A thumb wheel sets how hard a pump cartridge squeezes its tube. It turns in a slot of the cartridge and pushes the hinged track down. Datum is the wheel's pivot, x right and y up.

- Pivot pin: 3 mm.
- Slot: 3.9 mm wide at its left end, slightly wider to the right. Beyond it, 8 mm of width is free for the thumb.
- Track: a round bump of 4 mm radius, centred at (2.5, -12.1) at the nominal setting, pushes up with at most 15 N. It must move at least 0.7 mm.
- Detent: a 2.5 mm ball from the left, pressed with 5.6 N, its centre 12.35 mm from the pivot when seated.
- Seven settings: one looser than nominal, five tighter.
- A fixed step in the slot, at 167 degrees and 12.1 to 14 mm radius, can end the travel one way. The outer edge of the slot's floor, at -33 degrees and 15.8 mm radius, can end it the other way.
- The tube must not turn the wheel back; the thumb should need under 10 N.
- 4,000 a year, indoors.

Wheel, cam, notches and thumb tab make one small acetal moulding, which slides well on the pin. It is parted in its middle plane, so both halves draw freely.

The cam is a round face set 0.95 mm off the pivot. Over six steps of 9 degrees it moves the bump by 0.86 mm. The bump's 15 N acts on an arm of at most 0.95 mm, or 14 N mm.

The seven notches take the ball 0.4 mm deep and lift it at 45 degrees. To leave one, the wheel must overcome 5.6 × 12.35 = 69 N mm, five times what the tube can give. Against both, the thumb needs 83 / 22 = 3.8 N at the tab, before friction.

The wheel is 3.6 mm thick and has at least 0.15 mm of room a side. Beyond the slot the tab widens to 7.2 mm for the thumb. A tooth on the rim meets the fixed step at the tightest setting. At the loosest, the lower edge of the tab's arm has turned from -24 to -33 degrees and meets the slot's floor.

The model, in CadQuery:

```python
"""Ratchet."""

from math import cos, radians, sin
import cadquery as cq

FINE_DRAFT = 0.6
PLAY = 0.2  # of a fit in a moulding
PIN_D = 3
CARTRIDGE_T = 8
RATCHET_AT, RATCHET_T, WHEEL_R, TAB_R, TAB_ANGLE = (22.5, 39.6), 3.6, 11.5, (16.3, 23.5), -24
CLICK, CLICKS, CAM_THROW = 9, range(-1, 6), 0.95  # seven settings
BUMP, BUMP_R = (25, 27.5), 4
BALL_D = 2.5
BALL_R = WHEEL_R + 0.85


def polar(r, angle, about=(0, 0)):
    return about[0] + r * cos(radians(angle)), about[1] + r * sin(radians(angle))


cam = polar(CAM_THROW, 174)
reach = (cq.Vector(BUMP) - cq.Vector(RATCHET_AT) - cq.Vector(cam)).Length - BUMP_R - 0.02

profile = (
    cq.Sketch()
    .circle(WHEEL_R)
    .polygon([(0, 0), polar(30, 196), (0, -30), polar(30, TAB_ANGLE), (0, 0)], mode="s")
    .push([cam])
    .circle(reach)
    .reset()
    .polygon([(0, 0), polar(TAB_R[0] + 1, TAB_ANGLE), polar(TAB_R[0] + 1, -8), polar(WHEEL_R - 1, 30), (0, 0)])
    .polygon([(0, 0), polar(WHEEL_R, 110), polar(13, 122), (0, 0)])  # end stop
    .push([polar(BALL_R, 180 - k * CLICK) for k in CLICKS])
    .circle(BALL_D / 2, mode="s")
    .reset()
    .circle((PIN_D + PLAY) / 2, mode="s")
    .clean()
)

tab_corners = [
    polar(TAB_R[0], TAB_ANGLE),
    polar(TAB_R[1], TAB_ANGLE),
    polar(TAB_R[1], -15),
    polar(TAB_R[0], -6),
]
tab_profile = cq.Sketch().polygon([*tab_corners, tab_corners[0]]).vertices(">X or <Y").fillet(0.8).reset()
tab = cq.Workplane("XY").placeSketch(tab_profile).extrude(CARTRIDGE_T / 2 - 0.4, taper=FINE_DRAFT)

ratchet = (
    cq.Workplane("XY")
    .placeSketch(profile)
    .extrude(RATCHET_T / 2)
    .union(tab)
    .mirror("XY", union=True)
)

result = ratchet
```
